Four of these, 48,000 a year, pull a motor's rear cover, frame and front plate together, all of aluminium. Measured from the seat on the rear cover, which is flat for 9 mm across, each passes a 5.5 mm hole for 5.5 mm, a wider cast pocket to 29.5 mm and a 6 mm hole to 141.5 mm, then enters an M5 thread in the front plate, whose far side at 157 mm is a mounting face that nothing may reach. Each must keep at least 1 kN of clamp while the motor warms by 60 K, and its head is exposed to coolant spray.

At 153 mm the bolt takes 11.5 mm of thread, more than twice its diameter as aluminium needs, and stops 4 mm short of the mounting face.

It is cold-headed from 23MnB4 wire, hardened to class 8.8 and plated with zinc-nickel. The 4.5 mm shank is close to the M5 pitch diameter, so one wire serves the shank and the rolled thread, which is 16 mm long.

The long thin shank also acts as a spring. Over 60 K the aluminium outgrows it by about 0.10 mm. At 205,000 × 15.9/137 = 23.8 kN/mm that adds at most 2.4 kN. The thread's proof load is about 8.2 kN, so 5.8 kN remains for tightening, well above the clamp asked for.

The head is 8.5 mm across and fits the flat seat. Its 4 mm hexagon socket needs no room for a spanner round it. Blackening would hold off rust only while it is oiled, and coolant spray washes the oil away, so the finish is zinc-nickel with a black passivation, 5 µm thick. It adds four times its thickness to the thread's pitch diameter, here 20 µm. An M5 thread rolled to 6g has 24 µm of room, so the plating may be at most 6 µm thick there.

The part in FreeCAD (millimetres):

```python
"""Housing bolt."""

import math
import FreeCAD as App
import Part
from FreeCAD import Vector

BOLT_L, BOLT_THREAD_L, BOLT_SHANK_D, BOLT_HEAD_D, BOLT_KEY, BOLT_KEY_DEEP = 153, 16, 4.5, 8.5, 4, 2.8  # M5 through bolts, sizes before the zinc-nickel plating


def outline(corners):
    """A face through corners (x, z) or (x, z, radius)."""
    points = [Vector(c[0], 0, c[1]) for c in corners]
    ends, arcs = [], []
    for i, corner in enumerate(corners):
        p = points[i]
        if len(corner) < 3:
            ends.append((p, p))
            arcs.append(None)
            continue
        radius = corner[2]
        a = (points[i - 1] - p).normalize()
        b = (points[(i + 1) % len(points)] - p).normalize()
        half = a.getAngle(b) / 2
        start = p + a * (radius / math.tan(half))
        end = p + b * (radius / math.tan(half))
        middle = p + (a + b).normalize() * (radius / math.sin(half) - radius)
        ends.append((start, end))
        arcs.append(Part.Arc(start, middle, end).toShape())
    edges = []
    for i, arc in enumerate(arcs):
        edges.append(Part.LineSegment(ends[i - 1][1], ends[i][0]).toShape())
        if arc:
            edges.append(arc)
    return Part.Face(Part.Wire(edges))


def half_section(corners):
    """The half section (radius, z) of a round feature, to revolve about z."""
    return outline(corners)


head, shank, d = BOLT_HEAD_D / 2, BOLT_SHANK_D / 2, 5
bolt = half_section([(0, -BOLT_L), (shank - 0.3, -BOLT_L), (d / 2, 0.5 - BOLT_L), (d / 2, BOLT_THREAD_L - BOLT_L), (shank, BOLT_THREAD_L - BOLT_L), (shank, 0, 0.2),
                     (head, 0), (head, d, 0.5), (0, d)]).revolve(Vector(0, 0, 0), Vector(0, 0, 1), 360)

key_r = BOLT_KEY / 2 / math.cos(math.pi / 6)
key = [Vector(key_r * math.cos(i * math.pi / 3), key_r * math.sin(i * math.pi / 3), d) for i in range(6)]
socket = Part.Face(Part.makePolygon(key + key[:1])).extrude(Vector(0, 0, -BOLT_KEY_DEEP))

result = bolt.cut(socket)
Part.show(result)
```
